When a service engineer slides a supply filter into a cabinet, something must centre it over its opening before it is clamped.

- The filter is 915 x 457 x 69 mm and weighs 5 kg.
- It rests on a flat stainless deck, on a 20 mm wide foam gasket that is 6 mm high when free and 4 mm when clamped.
- One stop acts at the middle of each filter side. Datum: that side's face, at deck level.
- At the rear, only 12.7 mm of flat deck remains beyond the filter. The same part must serve all four sides.
- Clamp hardware starts 134 mm either side of the stop's centre.
- The filter must drop in freely, yet keep nearly all its gasket on the deck.
- Hand pushes reach 50 N.
- The air is dirty until filtered, and the space is fumigated.
- 4,000 a year.

Each stop is a small angle in 1.5 mm 304, laser cut, folded and welded to the stainless deck. Using the deck's material avoids a coated part at the weld.

The foot is 12 mm wide. Set 0.5 mm from the filter, it uses 12.5 of the 12.7 mm available at the rear. That gap lets the filter drop in and limits its straight shift to 0.5 mm, which leaves 19.5 mm of the gasket's width in place.

The upright leg is 15 mm high. It overlaps the filter frame by 9 mm on the free gasket and by 11 mm after clamping. The 240 mm length holds the filter square. Between stops of 40 mm the filter could turn 1.2° before it met their ends; at the opening's corners this would carry the gasket 9 mm off the deck and leave only 11 mm of its width in place. At 240 mm the filter turns 0.24° at most, about 18 mm of the gasket's width stays on the deck, and the clamps are still 14 mm away.

A 50 N push at the top gives 750 N mm at the fold. The 240 x 1.5 mm section has a modulus of 90 mm³, so stress is 8 MPa. A turned filter pushes on one end of the stop: if only 15 mm of the length takes 50 N there, the modulus is 5.6 mm³ and stress 133 MPa, still below the 210 MPa at which 304 yields. But a push at the filter's corner, 457 mm from the middle, is levered: the front and rear stops then hold the filter by opposite ends, 120 mm from the middle, and one end can take up to 120 N. That is 320 MPa, and the leg's end can bend. So the filter must be pushed home near the middle of its sides, within the length of the stops, where no end takes more than the 50 N.

CAD program (build123d, mm):

```python
"""Filter stop. z = 0 is the deck; x = 0 is the stop's face, 0.5 mm outside the filter's, with +x away from the filter."""

from itertools import pairwise
from build123d import *

MEDIUM = 1.5
STOP_W = 12
STOP_H = 15
STOP_L = 240  # long enough to hold the filter square, short enough to clear the clamps


def section(t, *corners, radius=None):
    """Section of a folded strip, from the corners of its outer face, anticlockwise."""
    outer = [Vector(corner) for corner in corners]
    left = [(b - a).normalized().rotate(Axis.Z, 90) for a, b in pairwise(outer)]
    inner = [p + (u + v) * t / (1 + u.dot(v)) for p, u, v in zip(outer, left[:1] + left, left + left[-1:])]
    with BuildSketch() as strip:
        with BuildLine():
            for points, face in ((outer, 1), (inner, -1)):
                here = points[0]
                for corner, u, v in zip(points[1:], left, left[1:]):
                    turn = 1 if u.cross(v).Z > 0 else -1
                    r = turn * ((radius or t) + t / 2) + face * t / 2
                    centre = corner + (u + v) * r / (1 + u.dot(v))
                    if here != centre - u * r:
                        Line(here, centre - u * r)
                    here = RadiusArc(centre - u * r, centre - v * r, -r) @ 1
                Line(here, points[-1])
            for end in (0, -1):
                Line(outer[end], inner[end])
        make_face()
    return strip.sketch


t = MEDIUM
foot = STOP_W
leg = STOP_H
length = STOP_L

with BuildPart() as bar:
    with BuildSketch(Plane.XZ):
        add(section(t, (0, leg), (0, 0), (foot, 0)))
    extrude(amount=length / 2, both=True)

result = bar.part
```
